The plate joins a rotary actuator to the customer's machine frame. Origin: shaft axis, on the actuator's mounting face; forward is toward the machine.

Actuator side: a 52 mm square block with a 16 mm pilot, 2 high. Two M5 screws come from behind at (21, 21) and (−21, −21), and reach 5 mm forward of the face. They must hold in the plate. The block's other two corners, (−21, 21) and (21, −21), have M5 threads of their own, which stay empty here.

Machine side: four M4 screws, heads 7 mm, at (±34, ±17), put in from behind beside the block. The fitter needs at least 2 mm of shift each way in x. A 24 mm coupling sits in the middle. The shaft's flat begins 10 mm forward of the face and must stay free.

Keep within 95 x 60 mm. It carries 3.5 N m and 30 N, and gets refitted often on hired machines. 5,000 a year.

Refitting is what wears this part: the M5 screws have only 5 mm of thread, one diameter. In mild steel that lasts; in aluminium it would strip sooner. Zinc plating keeps rust off.

A thickness of 7 covers the screw tips with 2 mm to spare and stays 3 mm behind the shaft's flat. The outline is 82 x 52, level with the block above and below. Slots of 9.5 x 4.5 let the M4 screws shift 2.75 each way; at the inner end a head still clears the block by 1.75, and 2.25 of metal is left outside the slot.

The opening is a slot 38 x 27, which passes the coupling and the pilot. The other two corners of the 42 square stay solid. Holes countersunk toward the block could only take screws driven into the machine before the actuator goes on, which the four M4 screws make needless, and a 14 mm countersink there would cut 2 mm deep into the long edge and leave it sharp, at 45°, over some 7 mm. The two M5 screws from behind are enough, since 3.5 N m puts only 59 N on each. It is milled from flat bar in two set-ups, with 1 mm chamfers on the outer edges for the hands that refit it.

The model, in CadQuery:

```python
"""Adapter plate. z = 0 lies on the actuator's mounting face, and z points rearward, away from the machine.

The through corners are named for the holes in the actuator's block; the plate has its threads there, and its other two corners stay solid.
"""

import cadquery as cq

M5 = 5
LEAD_IN = 0.3
BLOCK = 52
MOUNT_PITCH = 42
THROUGH_CORNERS = [(s * MOUNT_PITCH / 2, s * MOUNT_PITCH / 2) for s in (1, -1)]
PLATE_L, PLATE_H, PLATE_T, PLATE_EDGE = 82, BLOCK, 7, 1
OPENING_L, OPENING_W = 38, 27
SLOT_L, SLOT_W, SLOT_PITCH = 9.5, 4.5, (68, 34)  # for M4 screws
PLATE_LEAD_IN = 0.5

plate = (
    cq.Workplane("XY")
    .rect(PLATE_L, PLATE_H)
    .extrude(-PLATE_T)
    .edges("|Z")
    .chamfer(PLATE_EDGE)
    .faces("|Z")
    .edges()
    .chamfer(PLATE_EDGE)
)

plate = (
    plate.faces(">Z")
    .workplane(origin=(0, 0, 0))
    .rarray(*SLOT_PITCH, 2, 2)
    .slot2D(SLOT_L, SLOT_W)
    .cutThruAll()
    .faces("|Z")
    .edges(cq.selectors.BoxSelector((-39, -24, -PLATE_T - 1), (39, 24, 1)))
    .chamfer(PLATE_LEAD_IN)
)

plate = (
    plate.faces(">Z")
    .workplane(origin=(0, 0, 0))
    .slot2D(OPENING_L, OPENING_W)
    .pushPoints(THROUGH_CORNERS)
    .circle(M5 / 2)
    .cutThruAll()
    .faces("|Z")
    .edges(cq.selectors.BoxSelector((-25, -24, -PLATE_T - 1), (25, 24, 1)))
    .chamfer(LEAD_IN)
)

result = plate
```
